A rod rocks a bottle holder by pulling and pushing on a short pin. The pin is held between two aluminium discs, with the rod's bearing between them.

Datum: the inner face of the first disc.

- First disc: bore 10.00 mm, 7 mm deep. The pin must stay fast here.
- Second disc: 12 mm away, with a bore of 10.00 mm, 5 mm deep, in line. It is fitted last and comes off for service.
- Bearing: 10 × 26 × 8 mm, starting 1 mm from the first disc. Only its inner ring, 15 mm across, may be touched.
- A loose ring, 10 × 14 × 3 mm, fills the space on the far side.
- Load: up to 550 N, reversing about 400 times a minute, for 18 million cycles.
- 40 a year.

The bearing's bore fixes the diameter at 10 mm, and that is ample. Even if the first disc held the pin alone, 550 N at 5 mm gives 2.75 N m, or 28 MPa over 98 mm³.

The fits matter more, since a reversing load works any loose joint. The first end is 10.04 mm, pressed into its bore. A collar, 14 mm across and 1 mm thick, stops the press at the right depth and then spaces the bearing, on its inner ring only. The bearing sits on 10.00 mm. Beyond it the pin is 9.97 mm, so the loose ring and the second disc slide on and come off again.

Both ends stop 0.5 mm short of their bores' floors, so the faces seat and not the pin. The ends are chamfered 0.5 mm. I turn it from 303 bar in a collet, from both ends, 23 mm long.

The part in CadQuery (millimetres):

```python
"""Rocker pin. z = 0 is its end in the first disc, whose inner face is at z = 6.5; z runs toward the second disc."""

import cadquery as cq

ROD_T = 10
ROD_GAP = 1
BEARING_BORE = 10
BEARING_W = 8
COLLAR_D, COLLAR_T = 14, ROD_GAP + ROD_T - BEARING_W
HUB_PIN_DEEP = 7
CRADLE_PIN_DEEP = 5
PIN_PRESS = 0.04
EDGE = 0.5
PIN_STEPS = ((BEARING_BORE + PIN_PRESS, HUB_PIN_DEEP - 0.5), (COLLAR_D, ROD_GAP), (BEARING_BORE, BEARING_W), (BEARING_BORE - 0.03, COLLAR_T + CRADLE_PIN_DEEP - 0.5))

pin = cq.Workplane("XY")
z = 0
for d, length in PIN_STEPS:
    pin = pin.union(cq.Workplane("XY", origin=(0, 0, z)).circle(d / 2).extrude(length))
    z += length
pin = pin.faces("<Z or >Z").edges().chamfer(EDGE)

result = pin
```
